The steering tiller of a pallet truck swings 90 degrees each way on a spindle, and this piece holds the spindle's two bearings above the truck's top plate. Heights count from the plate, which has a 56 mm hole, four M8 threads on a 96 mm circle, at 45 degrees to the truck's centre line, and a free area 170 mm across. The bearings are 6005, 25 × 47 × 12, with a spacer 31 mm in diameter between their inner rings, and the tiller's base, 8 mm thick, turns 81 mm above the plate. An 8 × 40 mm pin, 32 mm from the axis on the fork side, has to stand up into a slot in that base and end the swing. A rider may pull with 300 N, 470 mm above the plate. Indoor use; 200 a year.

The pull tips the spindle, so the bearings should be far apart. A height of 75 mm leaves 6 mm under the turning base and puts the bearings' middles 63 mm apart. The upper one then sees about 300 × 464/63 = 2.2 kN, which is light for a 6005.

Everything except the screw and pin holes is round, so I turn it from S235 and zinc-plate it. The upper seat is a press fit of 46.98 mm against a shoulder. The lower is a sliding fit of 47.02 mm and 0.5 mm deeper than its bearing, so the spacer sets the distance and the balls aren't squeezed. The 42 mm bore between them clears the spacer.

The body is 80 mm across, which leaves 4 mm outside the stop pin's press-fit hole and 4.5 mm between that hole and the bearing seat. A flange of 114 × 10 mm takes the four screws.

The model, in CadQuery:

```python
"""Tiller neck. The upper bearing is pressed in against its shoulder; the lower one slides in its seat, clear of the shoulder."""

import cadquery as cq

DOWEL_PRESS = 0.02  # holes for dowels and bearing rings are this much under size
NECK_H = 75
NECK_D = 80
NECK_FLANGE = 10
NECK_PCD = 96
SWING_STOP_R = 32
SWING_STOP_D = 8
SWING_STOP_DEPTH = 26.5
NECK_BEARING_W = 12
NECK_FLOAT = 0.5

r, seat, slip, w = NECK_D / 2, (47 - DOWEL_PRESS) / 2, 47.02 / 2, NECK_BEARING_W  # bearing 6005
pin, floor = (SWING_STOP_D - DOWEL_PRESS) / 2, NECK_H - SWING_STOP_DEPTH - 2

neck = (
    cq.Workplane("XZ")
    .polyline([
        (slip + 0.5, 0), (57, 0), (57, NECK_FLANGE), (r, NECK_FLANGE), (r, NECK_H - 1), (r - 1, NECK_H),
        (seat + 0.5, NECK_H), (seat, NECK_H - 0.5), (seat, NECK_H - w), (21, NECK_H - w),
        (21, w + NECK_FLOAT), (slip, w + NECK_FLOAT), (slip, 0.5),
    ])
    .close()
    .revolve(360, (0, 0, 0), (0, 1, 0))
)

flange_holes = cq.Workplane("XY").polarArray(NECK_PCD / 2, 45, 360, 4).circle(9 / 2).extrude(NECK_FLANGE)

swing_stop_hole = (
    cq.Workplane("XZ", origin=(0, SWING_STOP_R, 0))
    .polyline([(0, floor - 2.4), (pin, floor), (pin, NECK_H), (0, NECK_H)])
    .close()
    .revolve(360, (0, 0, 0), (0, 1, 0))
)

result = neck.cut(flange_holes).cut(swing_stop_hole)
```
